Water leaks back from a pump's discharge side to its suction past the front of the impeller. A renewable part in the iron casing must keep that leak small. Depths are measured from the shoulder of its seat toward the impeller.

- Seat: 100 mm H7 bore, open from 0 to 23 mm. The shoulder reaches in to 96 mm diameter, with a 3 mm deep recess behind it for puller claws.
- Impeller: a bronze running surface of 92 mm diameter starts at 3 mm. Its fillet begins beyond 21 mm, which is the limit for this part.
- The impeller turns at 1760 rpm and may run an estimated 0.18 mm off centre. It enters from the open side, out of sight.
- Pressure difference: up to 3.2 bar, higher on the open side.
- Water reaches 120 °C, and the pump may stand idle for long periods.
- Quantity: 300 a year, plus spares.

A narrow gap saves leakage, but the impeller can wander 0.18 mm. I set the fitted bore at 92.45 mm, a radial gap of 0.225 mm. That leaves 0.045 mm when cold and less when hot, so the diameters must be gauged.

The ring is turned from CuSn12 bronze tube. Bronze does not rust, so the gap cannot rust shut while the pump stands. It also expands more than iron, which keeps the press fit tight at 120 °C.

The outside is 100.08 mm, a press of 0.08 mm. Pressing closes the bore, so it is turned to 92.53 mm. No pin is needed: 0.32 × π/4 × (100² − 92.45²) = 365 N of water pressure also pushes the ring onto its shoulder.

At 18 mm long it overlaps the running surface by 15 mm and stays clear of the fillet. A taper outside starts it in the seat, and a 1 mm chamfer at the mouth guides the impeller in. Inside the 96 mm recess, 1.5 mm of its end face is left for the claws.

The model, in FreeCAD:

```python
"""Wear ring. Pressed into the casing, where the pump's pressure keeps it on its shoulder.
z = 0 is the open end, toward the impeller; the seat's shoulder lies at z = 18, so a depth from the shoulder is 18 - z."""

import FreeCAD as App
import Part
from FreeCAD import Vector

RING_D = 92
RING_PLAY = 0.45
RING_SEAT_D = 100
RING_PRESS = 0.08
RING_L = 18


def turned(outside, inside):
    """A round piece on the z axis; both lists of corners (r, z) start at the same end."""
    corners = [Vector(r, 0, z) for r, z in [*outside, *reversed(inside)]]
    half_section = Part.Face(Part.makePolygon([*corners, corners[0]]))
    return half_section.revolve(Vector(0, 0, 0), Vector(0, 0, 1), 360)


RING_BORE_R, RING_OUTER_R = (RING_D + RING_PLAY) / 2, (RING_SEAT_D + RING_PRESS) / 2
RING_FREE_R = RING_BORE_R + RING_PRESS / 2  # the wear ring's bore closes as it is pressed in
WEAR_RING_OUTSIDE = [(RING_OUTER_R - 0.7, RING_L), (RING_OUTER_R, RING_L - 2), (RING_OUTER_R, 0)]
WEAR_RING_INSIDE = [(RING_FREE_R + 0.3, RING_L), (RING_FREE_R, RING_L - 0.3), (RING_FREE_R, 1), (RING_FREE_R + 1, 0)]

wear_ring = turned(WEAR_RING_OUTSIDE, WEAR_RING_INSIDE)

result = wear_ring
Part.show(result)
```
